In a submersible pump's 230 V motor, each of the 24 stator slots needs insulation between its copper wires and the earthed steel.
- Slot: 140 mm long. It is 3.2 mm wide at its front, 20.8 mm from the motor's axis, and widens evenly to a round back of 2.6 mm radius centred at 28.5 mm.
- Wires: 42 of 0.71 mm or 72 of 0.55 mm, drawn in through the front. They turn into the coil heads, which start 3 mm beyond each end of the steel.
- Wedge: a thin channel that closes the front afterwards. Its legs reach back to 23.6 mm from the axis, inside this part.
- The capacitor in the auxiliary circuit is rated at 450 V.
- The coils are varnished and then run in white oil. A cut-out opens at 130 °C.
- Yearly need: 480,000.

The wires enter from the front, so the liner is a U that follows the slot's flanks and round back and stays open there. The wedge's legs then lap its flanks by about 1.5 mm on the inside, which leaves no straight path from copper to steel.

I use 0.25 mm polyester film, die-cut flat and folded hot over a form, so that it keeps its shape while the coils are drawn in. The film takes about 5.8 mm² of the slot's 43 mm², or 13%. Film of twice the thickness would take about a quarter, at the expense of the copper.

At 144 mm it is longer than the core and stands out 2 mm at each end. These cuffs keep the wires off the sharp edges of the end sheets where they begin to bend, and stop 1 mm short of the coil heads. The section is the same along the whole length. Varnish fixes it in the slot.

The part in FreeCAD (millimetres):

```python
"""Slot liner."""

from math import cos, pi, sin, tan

import FreeCAD as App
import Part
from FreeCAD import Vector

CORE_L = 140
SLOTS = 24
SLOT_FRONT = 20.8
SLOT_CENTRE = 28.5
SLOT_ROUND = 2.6
LINER_T = 0.25
LINER_CUFF = 2
LINER_L = CORE_L + 2 * LINER_CUFF


def slot(inset=0):
    """A round-backed slot between parallel teeth."""
    r, lean = SLOT_ROUND - inset, pi / SLOTS
    x, y = SLOT_CENTRE - r * sin(lean), r * cos(lean)
    mouth = y - (x - SLOT_FRONT) * tan(lean)
    back = Part.Arc(Vector(x, -y, 0), Vector(SLOT_CENTRE + r, 0, 0), Vector(x, y, 0))
    sides = Part.makePolygon([
        Vector(x, y, 0),
        Vector(SLOT_FRONT, mouth, 0),
        Vector(SLOT_FRONT, -mouth, 0),
        Vector(x, -y, 0),
    ])
    return Part.Face(Part.Wire([back.toShape()] + sides.Edges))


length = Vector(0, 0, LINER_L)
liner = slot().extrude(length).cut(slot(LINER_T).extrude(length))

result = liner
Part.show(result)
```
